A robot's wrist rolls on one large crossed-roller bearing, which must stand off from the arm's end platform. Design what carries it.

The datum is the platform's front face. There the platform has a 113.5 mm bore, five M8 threads 17 mm deep on a 144 mm circle from 0 degrees, and an 8 mm dowel standing 8 mm out, at 79 mm radius and 60 degrees.

The bearing's rear face is 50 mm from the datum. Its outer ring is 165 mm outside, 122 mm inside and 22 mm wide, with ten M5 screw holes on a 148 mm circle from 18 degrees. Its inner ring turns, with an 80 mm shaft running back through the middle. The wrist's flat back turns with it, 80 mm from the datum.

Wrist, head and payload give about 1.1 kN and 500 N m of tilt; the roll drive, which is screwed to the platform and turns the shaft, peaks at 430 N m. Splashes are possible. One a year.

The hub is a stiff short tube, turned and bored from thick S355 and then drilled. A 4 mm spigot of 113.34 mm centres it in the platform.

The bearing sits in a 165 mm bore. An outside of 175 mm leaves 5 mm round it, and behind it the wall is 25.5 mm. The bore there is 124 mm, so the turning inner ring touches nothing; at the foot it narrows to 100 mm, still 10 mm clear of the shaft. The rim ends 78 mm from the datum, 2 mm short of the turning wrist.

Five M8 screws are sunk below the bearing's seat, midway between its M5 threads. By friction they hold 5 × 15 kN × 0.15 × 0.072 m = 810 N m. The drive's 430 would reach them only if the bearing seized, and they would hold it. The tilt adds about 4 × 500 / (5 × 0.144) = 2.8 kN to the worst screw. The price is that the bearing comes off before the hub.

The part in CadQuery (millimetres):

```python
"""Roll hub. The origin is the middle of the platform's thickness, and z runs forward: the datum, the platform's front face, is z = 46."""

import math
import cadquery as cq

PITCH = {3: 0.5, 4: 0.7, 5: 0.8, 6: 1, 8: 1.25, 10: 1.5, 12: 1.75, 16: 2, 20: 2.5}
CLEAR = {4: 4.5, 5: 5.5, 6: 6.6, 8: 9, 10: 11, 12: 13.5, 16: 17.5, 20: 24}
COUNTERBORE = {4: 8, 5: 10, 6: 11, 8: 15, 12: 20, 16: 26}
WIDE_SLIP = 0.16
PLATFORM_T = 92
PLATFORM_PCD = 158
DOWEL = 8
DOWEL_OUT = 8
REDUCER_FLOAT = 0.5  # play of the roll reducer in the platform, on diameter
REDUCER_BODY = (113, 35)
ROLL_HUB_D, ROLL_HUB_END, ROLL_HUB_BORE, ROLL_HUB_PCD = 175, 124, 100, 144
ROLL_BEARING, ROLL_BEARING_AT, ROLL_PCDS = (80, 165, 22, 122), 96, (97, 148)  # RU124, crossed rollers
PILOT_L = 4
REDUCER_SEAT = REDUCER_BODY[0] + REDUCER_FLOAT


def bore(*steps):
    """Cutter for a stepped hole, down from the origin. A step is (diameter, depth); it ends in a 118 degree drill's cone."""
    rim, top = [(0, 0)], 0
    for d, depth in steps:
        rim += [(d / 2, -top), (d / 2, -depth)]
        top = depth
    rim.append((0, -top - steps[-1][0] / 2 / math.tan(math.radians(59))))
    return cq.Workplane("XZ").polyline(rim).close().revolve(360, (0, 0, 0), (0, 1, 0))


def tapped(size, depth):
    """Blind threads; the tap drill goes three pitches deeper."""
    return bore((size, depth), (round(size - PITCH[size] + 0.01, 1), depth + 3 * PITCH[size]))


face = PLATFORM_T / 2
back = face - PILOT_L
shoulder = face + 12
edge = 1  # chamfer on the edges that lead

pilot_r = (REDUCER_SEAT - WIDE_SLIP) / 2
hub_r = ROLL_HUB_D / 2
bore_r = ROLL_HUB_BORE / 2
relief_r = (ROLL_BEARING[3] + 2) / 2
bearing_r = ROLL_BEARING[1] / 2

# Half section of the turned piece
hub = (
    cq.Workplane("XZ")
    .polyline([
        (pilot_r - edge, back),
        (pilot_r, back + edge),
        (pilot_r, face),
        (hub_r - edge, face),
        (hub_r, face + edge),
        (hub_r, ROLL_HUB_END - edge),
        (hub_r - edge, ROLL_HUB_END),
        (bearing_r + edge, ROLL_HUB_END),
        (bearing_r, ROLL_HUB_END - edge),
        (bearing_r, ROLL_BEARING_AT),
        (relief_r + edge, ROLL_BEARING_AT),
        (relief_r, ROLL_BEARING_AT - edge),
        (relief_r, shoulder),
        (bore_r + edge, shoulder),
        (bore_r, shoulder - edge),
        (bore_r, back + edge),
        (bore_r + edge, back),
    ])
    .close()
    .revolve(360, (0, 0, 0), (0, 1, 0))
)

# Screws to the platform
hub = (
    hub.copyWorkplane(cq.Workplane("XY", origin=(0, 0, ROLL_BEARING_AT)))
    .polarArray(ROLL_HUB_PCD / 2, 0, 360, 5)
    .cboreHole(CLEAR[8], COUNTERBORE[8], 8 + 0.5, depth=ROLL_BEARING_AT - face)
)

# Threads for the bearing's outer ring
thread = tapped(5, 11).val()
hub = (
    hub.copyWorkplane(cq.Workplane("XY", origin=(0, 0, ROLL_BEARING_AT)))
    .polarArray(ROLL_PCDS[1] / 2, 18, 360, 10)
    .eachpoint(lambda place: thread.moved(place), useLocalCoordinates=True, combine="cut")
)

# Dowel hole, from the platform's side
dowel_angle = math.radians(60)
hub = hub.cut(
    bore((DOWEL + 0.1, DOWEL_OUT + 2))
    .rotate((0, 0, 0), (1, 0, 0), 180)
    .translate((PLATFORM_PCD / 2 * math.cos(dowel_angle), PLATFORM_PCD / 2 * math.sin(dowel_angle), face))
)

result = hub
```
